A thyristor with a live metal back is screwed to an aluminium floor. This part lies between them, passes the heat and blocks the voltage.

Datum: the screw's axis, with Y pointing to the free end of the tab.

- Thyristor: X ±5.1, Y −12.7 to 2.8, flat underneath, with a 3.8 mm hole round the screw's axis.
- Screw: M3, tightened to 0.4 N m, through an insulating bush. The bush's neck is 3.7 mm outside and 3.2 mm inside, and ends level with the thyristor's underside.
- Voltage to the floor: up to 38 V.
- Heat: about 55 W for less than a second, then about 5 W; the part should add no more than 40 K.
- Surroundings: about 80 °C, later buried in epoxy.
- Quantity: 20,000 a year.

With 55 W and 40 K allowed, the resistance must stay under 0.7 K/W. Ceramic-filled silicone of 3 W/mK, 0.25 mm thick, gives 0.00025 / (3 × 0.000147 m²) = 0.57 K/W under the thyristor, less its hole, or about 31 K. That leaves about 9 K for the contact at the pad's two faces, or 0.16 K/W. Dry contact can take more, so the 40 K is not yet proven: a thyristor screwed down on the pad must be given 55 W for a second and its tab measured against the floor. If the difference passes 40 K, a sheet of 5 W/mK in the same thickness takes about 19 K itself instead of 31 K. Glass cloth in the sheet keeps the screw's pressure from squeezing it thin.

The outline is 13 x 19 mm. It extends 1.4 mm past the thyristor at each side and at least 1.7 mm at the ends, so live metal stays away from the floor even if the pad is laid slightly off.

The hole is 3.2 mm, the same as the bush's bore. The end of the neck therefore rests on the pad and closes the path from tab to screw. The hole sits 5 mm off centre, because the tab's hole is near one end. The corners have a 1 mm radius for the steel-rule die that cuts the sheet.

The part in build123d (millimetres):

```python
"""Thermal pad. The origin is the centre of its underside; the screw's axis is at Y = 5."""

from build123d import *

BUSH_BORE = 3.2
PAD_W, PAD_L, PAD_T, PAD_R, PAD_HOLE_Y = 13, 19, 0.25, 1, 5

with BuildPart() as pad:
    with BuildSketch():
        RectangleRounded(PAD_W, PAD_L, PAD_R)
        with Locations((0, PAD_HOLE_Y)):
            Circle(BUSH_BORE / 2, mode=Mode.SUBTRACT)
    extrude(amount=PAD_T)

result = pad.part
```
